Inside a robot joint, a plate separates the greased gear from the dry motor and carries the front end of the rotor. Depths are from the motor case's front face, positive toward the gear. The plate is clamped between that face and the gear's brim by twelve M6 screws on a 158 mm circle, past two 6 mm dowels that stand opposite each other on the same circle, midway between screws, in a 170 mm housing bore that centres all the parts. The motor case has a 132.06 mm bore. The rotor's ball bearing, 45 x 58 x 7 mm, lies from −2 to 5 mm, and a 45 x 55 x 5 mm lip seal stands on its gear side. The brim has a recess of 136.2 mm, 4.4 mm deep, with a thin flexing wall at its floor that leaves a 100 mm opening in the middle; the recess's mouth is widened to 139.2 mm for a 136 x 2 mm O-ring. The gear's 841 Nm pass through the clamped faces. 240 a year.

What matters here is that the rotor runs true to the gear. The plate is turned from 6061-T6 bar, with its outside, its spigot and the bearing's seat cut in one chucking. The outside is 169.98 mm, so it has 0.02 mm of play in the housing.

The flange is 6 mm thick and only squeezed, since friction between the clamped faces passes the torque on. It has 6.6 mm holes for the screws and 6.3 mm ones for the dowels, which then can't fight the pilot.

Toward the motor a 132 mm spigot, 2 mm high, enters the case. Toward the gear a 136 mm land, 4 mm high, carries the O-ring and stops 0.4 mm short of the flexing wall.

The bearing sits within flange and spigot in a 57.99 mm seat, a light press. The seal sits in front of it in a 55 mm seat against a small lip, for which a 65 mm hub reaches 2.5 mm beyond the land. So grease stays out of bearing and motor.

The model, in build123d:

```python
"""Adapter plate 40."""

from dataclasses import dataclass
from functools import cache
from build123d import *

TRUE = 0.02  # off the pilots that centre the gear and the encoder rings; they are gauged, and the housing is warmed to 60 C to take motor and gear
RACE_GRIP = 0.01  # ball bearing seats k5 and K7
LIP_GAP = 1.2
BOARD_T = 1.6
GEAR_SCREWS = 12
DOWEL_ROOM = 0.3
ENCODER_T = 4
ENCODER_GAP = 1
DISC_Z = 3
DISC_FLOAT = 0.8
LID_SEAT = 3


@dataclass(frozen=True)
class Joint:
    """One size of joint. Its axis is z, with 0 in the middle of the band over the output flange and the cap at +z; the side branch points to +x."""

    size: int
    ratio: int
    rated: int
    peak: int
    speed: int
    # housing, cap and band
    d: float
    top: float
    side_z: float
    seam_z: float
    seam_tilt: float
    cap_r: float
    band_w: float
    band_t: float
    wall: float
    spigot: float
    collar_screw: tuple
    collar_count: int
    collar_shift: float
    cap_screw: tuple
    cap_inset: float
    # strain-wave gear and crossed-roller bearing
    gear_d: float
    gear_circle: float
    gear_screw: tuple
    output_circle: float
    output_screw: tuple
    spline_d: float
    pitch_d: float
    spline_w: float
    race_w: float
    brim_t: float
    plate_t: float
    ring_t: float
    cord: float
    face_cord: float
    dowels: tuple
    # motor, bearings and shafts
    case_d: float
    stator: tuple
    bearing: tuple
    seal: tuple
    nose: tuple
    shaft_bore: float
    tube: tuple
    tube_bearing: tuple
    bulkhead_t: float
    # brake, encoders and boards
    brake: tuple
    brake_watts: int
    brake_circle: float
    small_screw: int
    post_circle: float
    posts: tuple
    lid_t: float
    skirt_t: float
    board_d: float
    board_hole: float
    bridge_r: float
    pad: tuple
    terminal: tuple
    motor_pins: tuple
    # leads
    motor_lead: float
    lead_r: float
    lead_d: float
    lead_pitch: float
    trunk_d: float
    trunk_r: float

    half = property(lambda j: j.band_w / 2)
    collar_d = property(lambda j: j.d - 2 * j.band_t)
    lip_z = property(lambda j: j.half + LIP_GAP)
    inner_z = property(lambda j: j.half + j.spline_w)
    outer_z = property(lambda j: j.inner_z + 2)
    brim_z = property(lambda j: j.outer_z + j.race_w)
    adapter_z = property(lambda j: j.brim_z + j.brim_t)
    case_z = property(lambda j: j.adapter_z + j.plate_t)
    ring_z = property(lambda j: j.case_z + j.plate_t)
    front_z = property(lambda j: j.case_z + 2 - j.bearing[2])
    stator_z = property(lambda j: j.case_z + 6)
    bulkhead_z = property(lambda j: j.stator_z + j.stator[2] + 2)
    brake_z = property(lambda j: j.bulkhead_z + j.bulkhead_t)
    disc_z = property(lambda j: j.brake_z + DISC_Z)
    flats_z = property(lambda j: j.disc_z - DISC_FLOAT)
    encoder_z = property(lambda j: j.brake_z + j.brake[1] + ENCODER_GAP)
    track_z = property(lambda j: j.encoder_z + ENCODER_T + ENCODER_GAP)
    head_z = property(lambda j: j.brake_z + j.posts[0])
    support_z = property(lambda j: j.head_z + 2)
    post_z = property(lambda j: j.support_z + LID_SEAT)
    lid_z = property(lambda j: j.support_z + j.lid_t)
    steady_z = property(lambda j: j.support_z + 0.5)
    power_z = property(lambda j: j.post_z + j.posts[1])
    control_z = property(lambda j: j.power_z + BOARD_T + j.posts[2])
    magnet_z = property(lambda j: j.stator_z + 7)
    magnet_w = property(lambda j: j.stator[2] - 14)
    hub_z = property(lambda j: j.inner_z + 3)
    land_d = property(lambda j: j.case_d - 8)
    race_d = property(lambda j: j.spline_d + 2)
    middle_d = property(lambda j: j.bearing[0] + 3.5)


LARGE = Joint(
    size=40, ratio=160, rated=586, peak=841, speed=90,
    d=196, top=242, side_z=121, seam_z=174, seam_tilt=25, cap_r=26, band_w=16, band_t=2,
    wall=6, spigot=180, collar_screw=(5, 16), collar_count=16, collar_shift=1, cap_screw=(4, 12), cap_inset=8,
    gear_d=170, gear_circle=158, gear_screw=(6, 55), output_circle=122, output_screw=(6, 40),
    spline_d=135, pitch_d=102, spline_w=18, race_w=28, brim_t=5, plate_t=6, ring_t=14, cord=2, face_cord=1.5, dowels=(26, 35),
    case_d=144, stator=(132, 78, 52), bearing=(45, 58, 7), seal=(55, 5), nose=(40, 47, 4), shaft_bore=37, tube=(35, 30), tube_bearing=(44, 5), bulkhead_t=13,
    brake=(100, 19, 20), brake_watts=18, brake_circle=89, small_screw=4, post_circle=110, posts=(30, 8, 20), lid_t=7, skirt_t=3, board_d=126, board_hole=40, bridge_r=46, pad=(42, 22), terminal=(40, 10), motor_pins=(2, 5.7, 1.8),
    motor_lead=240, lead_r=54, lead_d=3, lead_pitch=9, trunk_d=6, trunk_r=85)
CLEAR = {3: 3.4, 4: 4.5, 5: 5.5, 6: 6.6, 8: 9, 10: 11, 12: 13.5, 16: 17.5}
DOWN = (Align.CENTER, Align.CENTER, Align.MAX)


def contour(*corners):
    """Half section for a revolve about z, from corners (diameter, z); a third number chamfers that corner, or rounds it if negative."""
    with BuildSketch(Plane.XZ) as sketch:
        points = [(d / 2, z) for d, z, *_ in corners]
        turn = sum(a[0] * b[1] - a[1] * b[0] for a, b in zip(points, points[1:] + points[:1]))
        Polygon(*(points if turn > 0 else points[::-1]), align=None)
        for d, z, *edge in corners:
            if edge:
                corner = sketch.vertices().sort_by_distance((d / 2, z, 0))[0]
                chamfer(corner, edge[0]) if edge[0] > 0 else fillet(corner, -edge[0])
    return sketch.sketch


def on_circle(d, count, z=0, start=0):
    return [Rot(0, 0, start + 360 * k / count) * Pos(d / 2, 0, z) for k in range(count)]


def flipped(places):
    return [place * Rot(180, 0, 0) for place in places]


def holes(places, d, depth, above=0):
    """Holes down each place's z; on a round face they start a little above it."""
    with Locations(*[place * Pos(0, 0, above) for place in places]):
        Cylinder(d / 2, depth + above, align=DOWN, mode=Mode.SUBTRACT)


def gear_places(j, z):
    return flipped(on_circle(j.gear_circle, GEAR_SCREWS, z, 180 / GEAR_SCREWS))


def gear_dowel_places(j, z):
    return flipped(on_circle(j.gear_circle, 2, z, 90))


def seal_z(j):
    return j.front_z - 1 - j.seal[1]


@cache
def make_adapter_plate(j):
    """One bore of the housing pilots it, the motor case, the flexspline and the crossed-roller bearing, and so centres the wave generator.
    The motor case's front face is at z = case_z, which is 67 here, and the gear lies toward -z."""
    outer, race, hub, land_z, nose = j.gear_d - TRUE, j.bearing[1] - RACE_GRIP, j.bearing[1] + 7, j.brim_z + 1, seal_z(j) - 1.5
    with BuildPart() as plate:
        revolve(contour((j.seal[0] - 3, nose), (hub, nose, 0.5), (hub, land_z), (j.land_d, land_z, 0.3), (j.land_d, j.adapter_z), (outer, j.adapter_z, 0.3), (outer, j.case_z, 0.5), (j.stator[0], j.case_z),
                        (j.stator[0], j.case_z + 2, 0.5), (race, j.case_z + 2, 0.5), (race, j.front_z), (j.seal[0], j.front_z, 0.4), (j.seal[0], seal_z(j)), (j.seal[0] - 3, seal_z(j))), Axis.Z)
        holes(gear_places(j, j.adapter_z), CLEAR[j.gear_screw[0]], j.plate_t)
        holes(gear_dowel_places(j, j.adapter_z), j.gear_screw[0] + DOWEL_ROOM, j.plate_t)
    return plate.part


result = make_adapter_plate(LARGE)
```
